Rental staff change the front blade of a floor scrubber's squeegee by hand, and this piece clamps it. The blade is 3 mm rubber, curved about a point on the centreline with its front face at 793 mm radius, and it ends 23° to each side. Six M4 thumb screws with 8 mm collars pass through strap and blade into a wall behind, at 4, 10 and 18° each side and 42 mm above the floor. A plate closes the top at 59 mm, and its front edge is at 789 mm radius. At least 20 mm of blade must hang free. The pressure has to hold the rubber between screws that are only finger-tight, in alkaline water; 300 are made each year.

Screw heads alone would pinch the rubber at six points and let it pucker between them. A continuous strip spreads their force along the blade.

I cut it by laser from 2 mm stainless 304, roll it to the blade's curve and passivate it. It then lies at 791 to 793 mm radius, still behind the edge of the plate above. It is 37 mm high, from the plate down to 22 mm above the floor, so the blade can bend below it. 

The largest gap between screws is 8°, or about 111 mm. The holes are 4.5 mm, clear for M4 but smaller than the 8 mm collars that press on them. The strip ends at 21.8°, a little short of the blade.

CAD program (build123d, mm):

```python
"""Front strap."""

import math
from build123d import *

UP = (0, 0, 1)
RIGHT = (1, 0, 0)
CUT = Mode.SUBTRACT
CLEAR = {3: 3.4, 4: 4.5, 5: 5.5, 6: 6.6, 8: 9}


def at(point, way=UP, across=None):
    """A place whose z points along way."""
    return Plane(origin=point, x_dir=across, z_dir=way).location


def on_arc(centre, radius, angles, z, facing):
    """Places on a squeegee arc, facing away from its centre (1) or toward it (-1)."""
    return [Pos(0, centre, z) * Rot(0, 0, a) * at((0, -radius, 0), (0, -facing, 0), RIGHT) for a in angles]


def rod(diameter, z0, z1, place=Location(), mode=Mode.ADD):
    """A cylinder along the z of a place, in the piece that is being built."""
    with Locations(place * Pos(0, 0, (z0 + z1) / 2)):
        Cylinder(diameter / 2, abs(z1 - z0), mode=mode)


def oval(length, width, z0, z1, place=Location(), mode=Mode.ADD):
    """A bar with round ends, in the piece that is being built."""
    with BuildSketch(Plane(place).offset(z0)) as shape:
        SlotOverall(length, width)
    extrude(shape.sketch, z1 - z0, dir=Plane(place).z_dir, mode=mode)


BEAM_Z = 59  # underside of the beam's top plate
REAR_ARC, FRONT_Y = (238, 49), 554  # y of the centres; half angle. The front blade ends on the rear wall, and so shuts the suction chamber
REAR_LAYERS, FRONT_LAYERS = (520, 524, 528, 530), (800, 796, 793, 791)  # radii of wall, blade and strap
BLADE_Z = 42
FRONT_SCREWS = on_arc(FRONT_Y, FRONT_LAYERS[3], (-18, -10, -4, 4, 10, 18), BLADE_Z, -1)


def arc_band(centre, start, end, r0, r1):
    """A part of a ring behind its centre, between two angles."""
    ends = [[(Pos(0, centre) * Rot(0, 0, a) * Pos(0, -r)).position for a in (start, (start + end) / 2, end)] for r in (r0, r1)]
    return Face(Wire([*(Edge.make_three_point_arc(*e) for e in ends), *(Edge.make_line(ends[0][k], ends[1][k]) for k in (0, 2))]))


def front_arc(radius):
    """The centre of the front layers, and the angles at which this radius meets the rear wall."""
    apart = FRONT_Y - REAR_ARC[0]
    half = math.degrees(math.acos((radius ** 2 + apart ** 2 - REAR_LAYERS[0] ** 2) / (2 * radius * apart)))
    return FRONT_Y, -half, half


arc = front_arc(FRONT_LAYERS[0])
radii = FRONT_LAYERS[2:4]
z0 = 22
places = FRONT_SCREWS
diameter = CLEAR[4]
slots = ()
notches = ()

with BuildPart() as piece:
    extrude(Pos(0, 0, z0) * arc_band(*arc, *radii), BEAM_Z - z0, dir=UP)
    for place in places:
        rod(diameter, -14, 14, place, CUT)
    for place in slots:
        oval(24, 5.2, 0, 14, place, CUT)
    for place in on_arc(arc[0], radii[0], notches, 0, 1):
        with Locations(place):
            Box(10, 10, 12, mode=CUT)

result = piece.part
```
